A steered nose wheel needs a bearing housing between its sprung leg and its turning fork. Take the upright steering axis, at the level where the fork's 14 mm thrust washer bears, as datum. An 8 mm kingpin with a 12 × 3 mm head comes in from above, and its head may not stand proud. The leg, a strip 20 mm wide, lies behind: its front face rises rearwards at 40°, ends 8.3 mm aft and 7.5 mm up, and offers two M4 screws, square to that face, at 13.2 mm aft, 11.6 mm up and 4.5 mm to either side. The fork turns ±30° and brings 250 N upwards, or 100 N rearwards acting 57 mm below the datum. A steering rod limits the width to 11 mm each side of the axis. It runs outdoors in dust; 100 aircraft a year take one each.

The rearward load tips the kingpin, so the bore's length matters most. I make the block 24.5 mm high, which leaves about 21 mm of bore under the head. The 100 N then presses with roughly 270 N at the top end and 370 N at the bottom, light work for a slow 8 mm journal.

Bore, washer face and the 40° seat must keep their angles to each other. Milling them in one solid piece of 6061-T6 bar does that, and 100 a year would not repay a casting tool. The bore is reamed.

A 12.5 mm counterbore, 3.2 mm deep, takes the head flush and leaves room for 0.2 mm of end float. The block is 20 mm wide, like the leg, which clears the steering rod.

Its heel reaches down past the leg's end, so the foot supports the washer behind the kingpin as well. The two M4 threads are blind and 7.5 mm deep, and stop short of the bore. Paint is kept off bore, threads and seats.

The model, in CadQuery:

```python
"""Steering block. The nose gear's bearing block, milled from the solid.

Drawn in the aircraft's axes: X to the left, Y aft, Z up. The brief's datum lies at X = 0, Y = -156, Z = -138.5.
"""

import math
import cadquery as cq

SIDES = (1, -1)  # left, right
LEAD_IN = 0.5  # chamfer at the bore's mouth
THICK_PLY = 6
M4_CORE = 3.3
TAP_ROOM = 1.5
NOSE_PLATE_Z = -90
NOSE_LEG_WIDTH = 20
NOSE_LEG_KNEE = -106
NOSE_LEG_RAKE = 40
NOSE_LEG_Z = NOSE_PLATE_Z - THICK_PLY
BLOCK_FROM, BLOCK_SCREW_AT, BLOCK_THREAD = 40, (4.5, 48), 7.5  # along the leg from its knee; its screws: x, along the leg, and their threads' depth
KINGPIN_Y, BLOCK_TOP, BLOCK_BOTTOM, BLOCK_WIDTH = -156, -114, -138.5, NOSE_LEG_WIDTH
BLOCK_CROWN, BLOCK_NOSE, BLOCK_FOOT, BLOCK_CORNER = (-149, -163), (-170, -123), (-163.5, -149.5), 4.5  # crown and foot from y to y; the nose's y and z; the radius at the heel
KINGPIN_D = 8
KINGPIN_HEAD = (12, 3)
KINGPIN_SPOT = 12.5
END_FLOAT = 0.2


def sin(angle):
    return math.sin(math.radians(angle))


def cos(angle):
    return math.cos(math.radians(angle))


def tan(angle):
    return math.tan(math.radians(angle))


def lead_in(d, mouth, inward, size=LEAD_IN):
    """The chamfer at the mouth of a bore."""
    return cq.Solid.makeCone(d / 2 + size, d / 2 - size, 2 * size, cq.Vector(*mouth), cq.Vector(*inward))


NOSE_LEG_FACE = cq.Plane((0, NOSE_LEG_KNEE, NOSE_LEG_Z), (1, 0, 0), (0, -sin(NOSE_LEG_RAKE), cos(NOSE_LEG_RAKE)))  # -Y runs down the leg's front
BLOCK_SCREWS = [(side * BLOCK_SCREW_AT[0], -BLOCK_SCREW_AT[1]) for side in SIDES]

KINGPIN_SEAT = BLOCK_TOP - KINGPIN_HEAD[1] - END_FLOAT


def tapped_hole(depth):
    """A blind M4 hole along Z from its mouth: the thread, and the tap drill beyond it."""
    core, end = M4_CORE / 2, depth + TAP_ROOM
    profile = [(0, 0), (2, 0), (2, depth), (core, depth), (core, end), (0, end + core / tan(59))]
    return cq.Workplane("XZ").polyline(profile).close().revolve(360, (0, 0), (0, 1))


def block_outline():
    """The steering block from the side, in y and z: its back lies on the leg, and its heel passes the leg's end."""
    on_leg = lambda y: (y, NOSE_LEG_Z + (y - NOSE_LEG_KNEE) * tan(NOSE_LEG_RAKE))
    return [on_leg(NOSE_LEG_KNEE - BLOCK_FROM * cos(NOSE_LEG_RAKE)), *[(y, BLOCK_TOP) for y in BLOCK_CROWN], BLOCK_NOSE,
            *[(y, BLOCK_BOTTOM) for y in BLOCK_FOOT], on_leg(BLOCK_FOOT[1])]


corners = block_outline()
bearing = cq.Workplane("YZ").polyline(corners).close().extrude(BLOCK_WIDTH / 2, both=True)
for points, radius in ((corners[1:4], 2), (corners[-1:], BLOCK_CORNER)):
    for y, z in points:
        bearing = bearing.edges(cq.selectors.NearestToPointSelector((0, y, z))).fillet(radius)

bearing = (
    bearing.copyWorkplane(cq.Workplane("XY", origin=(0, 0, BLOCK_TOP)))
    .pushPoints([(0, KINGPIN_Y)])
    .cboreHole(KINGPIN_D, KINGPIN_SPOT, BLOCK_TOP - KINGPIN_SEAT, 40)
    .cut(lead_in(KINGPIN_D, (0, KINGPIN_Y, KINGPIN_SEAT), (0, 0, -1)))
)
for x, y in BLOCK_SCREWS:
    bearing = bearing.cut(tapped_hole(BLOCK_THREAD).val().moved(NOSE_LEG_FACE.location * cq.Location((x, y, 0))))

result = bearing
```
